A mower's cutter is a flat steel carrier with a blade hung under each end. When a blade hits a stone it must swing back freely. This part is the pivot.

From the carrier's underside:
- Carrier: 10 mm thick, with a 16 mm hole.
- Blade: 5 mm thick at the pivot, with a 24.5 mm hole. Its cutting edge lies 16 mm down.
- An M12 countersunk screw comes from below, with washer and lock nut on top. Its head needs a 26.9 mm countersink at 90 degrees.
- At speed the blade pulls outward with 7 kN; at rest it must not drop off.
- Nothing may hang below the cutting edge or snag grass.
- Wet, gritty, and struck by stones. 600 a year.

The screw shouldn't carry 7 kN sideways, so the bush does, and the screw only clamps it. It is one turned piece with three diameters.

The pilot is 15.95 mm, a close fit in the carrier's hole. It is 9 mm long, 1 mm short of the carrier's thickness, so the nut pulls on the carrier and not on the pilot. With the 12.2 mm bore, 83 mm² remains, and 7 kN gives a mean shear of 84 MPa. That, and the stones, call for heat-treated 42CrMo4.

The journal is 24 mm across and 5.8 mm long. The 5 mm blade keeps 0.8 mm of play however tight the screw is, so it always swings. Bearing pressure is 7,000 / (24 × 5) = 58 MPa.

Below it, a 38 mm collar holds the blade up. It is 6 mm thick and has a chamfered rim that sheds grass. The screw's head is sunk through it, 7.4 mm deep, into the journal. Its face lies 11.8 mm down, above the cutting edge.

CAD program (CadQuery, mm):

```python
"""Blade bush. The blade hangs on its collar, in which the screw's head is sunk; its pilot takes the blade's pull into the carrier.
Origin in the collar's lower face, 11.8 below the carrier's underside; z points up"""

import cadquery as cq

BLADE_T = 5
JOURNAL_D, JOURNAL_L, JOURNAL_COLLAR, JOURNAL_COLLAR_T = 24, BLADE_T + 0.8, 38, 6  # the blade's bush
JOURNAL_PILOT, JOURNAL_PILOT_L, COUNTERSINK = 16, 9, 26.9  # for an ISO 10642 M12 head
BUSH_BORE = 12.2

JOURNAL_TOP = JOURNAL_COLLAR_T + JOURNAL_L
JOURNAL_END, JOURNAL_FIT = JOURNAL_TOP + JOURNAL_PILOT_L, JOURNAL_PILOT - 0.05
JOURNAL_FACE = [(JOURNAL_COLLAR - 4, 0), (JOURNAL_COLLAR, 2)]
JOURNAL_OUTSIDE = [(JOURNAL_COLLAR, JOURNAL_COLLAR_T), (JOURNAL_D, JOURNAL_COLLAR_T), (JOURNAL_D, JOURNAL_TOP - 0.4), (JOURNAL_D - 0.8, JOURNAL_TOP),
                   (JOURNAL_FIT, JOURNAL_TOP), (JOURNAL_FIT, JOURNAL_END - 0.5), (JOURNAL_FIT - 1, JOURNAL_END)]
JOURNAL_MOUTH = [(COUNTERSINK, 0), (BUSH_BORE, (COUNTERSINK - BUSH_BORE) / 2)]
profile = [*JOURNAL_FACE, *JOURNAL_OUTSIDE, (BUSH_BORE, JOURNAL_END), *JOURNAL_MOUTH[::-1]]

result = (
    cq.Workplane("XZ")
    .polyline([(d / 2, z) for d, z in profile])
    .close()
    .revolve(360, (0, 0), (0, 1))
)
```
